In a small air gripper this part carries the piston's pull to two rollers that swing the fingers. Heights count from the rollers' centres. The rollers, 4.96 mm in diameter and 4 mm long, turn on 3 m6 x 8 pins at x = ±7. Cam tongues 4 mm thick swing past them and dip 7 mm below their centres near the middle. All this moves in a slot 8.975 mm wide. A bush with a 10 H7 bore, 21 mm deep, guides the part; its top is 3.8 mm below the rollers when closed, and the stroke is 17 mm. Below the guide bore come a 6.2 mm hole and a seal for a 6 mm rod. At -49.75 the part ends in a 6 H7 socket, 2.5 mm deep, clamped by an M3 bolt that reaches 5 mm in. When closed, one roller may push outward with 490 N and down with 155 N. Yearly need: 1,000.

Guide, seal face and roller holes must line up, so I make the part in one piece, turned from 22 mm bar of stainless 420. The bar is bought hardened and tempered, and nothing warps after machining.

The top is a fork 8.7 mm thick with a 4.4 mm gap, cut 8.5 mm below the rollers so the tongues can dip. Its wide part reaches only 3 mm below the rollers, which leaves 0.8 mm above the bush when closed. The pins are pressed into 2.99 mm holes in both cheeks.

Below, a 9.97 mm stem runs in the bush and takes the side load. If the bush gave no support at the fork's floor, 490 N x 8.5 mm and 155 N x 7 mm together would bend the two cheeks there to about 160 MPa. Two flats on the stem let air out of the bush. In the bush, the 5.96 mm rod touches only its seal, and a 20 degree nose lets it enter without cutting the rubber. Stem and rod are ground in one holding, with round run-outs for the wheel.

The model, in OpenSCAD:

```openscad
// Piston rod.

$fn = 96;
eps = 0.01;

LEAD = 0.3;  // lead-in at mouths and ends
PITCH = 0.5;  // M3, ISO metric coarse
DRILL_POINT = 140;
ROD_D = 6;
PLAY = 0.04;  // running and slip fits, taken off the shaft
CLOSE_PLAY = 0.03;
STEM_D = 10;
BOLT_M = 3;
ROLLER_X = 7;
ROLLER_PIN_HOLE = 2.99;  // 3 N6 through both cheeks, 0.006 to 0.018 tight; a shim beside the roller props the fork under the press
YOKE_D = 21;
YOKE_T = 8.7;
YOKE_TOP = 3.5;
YOKE_UNDER = -3;
YOKE_CHAMFER = 1;
FORK_W = 4.4;
FORK_FLOOR = -8.5;
STEM_END = -24;  // 19 of the stem are in the bush where the jaws grip, and 3 when they are wide open
ROD_END = -49.75;
RELIEF_DEPTH = 0.13;  // round run-outs for the grinding wheel
RELIEF_R = 0.75;
ROD_NOSE = 0.4;  // a 20 degree nose passes the rod seal
ROD_NOSE_L = 1.1;
ROD_TAP = 6.5;
ROD_DRILL = 8.5;

rod = (ROD_D - PLAY) / 2;
stem = (STEM_D - CLOSE_PLAY) / 2;
yoke = YOKE_D / 2;

function drill_point(d) = d / 2 / tan(DRILL_POINT / 2);

// The run-out under a shoulder at z, from the ground face to the shoulder
function relief(radius, z, steps = 16) =
    let (start = 180 + acos((RELIEF_R - RELIEF_DEPTH) / RELIEF_R))
    [for (i = [0 : steps])
        let (a = start + (90 - start) * i / steps)
        [radius - RELIEF_DEPTH + RELIEF_R + RELIEF_R * cos(a),
         z - RELIEF_R + RELIEF_R * sin(a)]];

// A tapped hole with its countersink and the drilled core beyond it, pointing down from z = 0
module blind_hole(d, depth, core, drilled) {
    rotate_extrude()
        polygon([
            [0, eps],
            [d / 2 + LEAD + eps, eps],
            [d / 2, -LEAD],
            [d / 2, -depth],
            [core / 2, -depth],
            [core / 2, -drilled],
            [0, -drilled - drill_point(core)]
        ]);
}

// A through hole with a 90 degree countersink, pointing up from z = 0
module roller_pin_hole() {
    r = ROLLER_PIN_HOLE / 2;
    translate([0, 0, -eps]) {
        cylinder(r = r, h = YOKE_T + 2 * eps);
        cylinder(r1 = r + LEAD + eps, r2 = r, h = LEAD + eps);
    }
}

module turned_body() {
    rotate_extrude()
        polygon(concat(
            [
                [yoke, YOKE_UNDER],
                [yoke, YOKE_TOP - YOKE_CHAMFER],
                [yoke - YOKE_CHAMFER, YOKE_TOP],
                [0, YOKE_TOP],
                [0, ROD_END],
                [rod - ROD_NOSE, ROD_END],
                [rod, ROD_END + ROD_NOSE_L]
            ],
            relief(rod, STEM_END),
            [
                [stem - LEAD, STEM_END],
                [stem, STEM_END + LEAD]
            ],
            relief(stem, YOKE_UNDER)
        ));
}

difference() {
    turned_body();

    // Two flats that pass the finger slot and vent the bush, and the fork for the cam tongues
    for (way = [1, -1])
        translate([0, way * (YOKE_T + YOKE_D) / 2, 0])
            cube([YOKE_D + 1, YOKE_D, -2 * STEM_END + 2 * eps], center = true);
    translate([-(YOKE_D + 1) / 2, -FORK_W / 2, FORK_FLOOR])
        cube([YOKE_D + 1, FORK_W, YOKE_TOP - FORK_FLOOR + eps]);

    // Holes for the roller pins and the piston bolt
    for (x = [ROLLER_X, -ROLLER_X])
        translate([x, -YOKE_T / 2, 0])
            rotate([-90, 0, 0])
                roller_pin_hole();
    translate([0, 0, ROD_END])
        rotate([180, 0, 0])
            blind_hole(BOLT_M, ROD_TAP, BOLT_M - PITCH, ROD_DRILL);
}
```
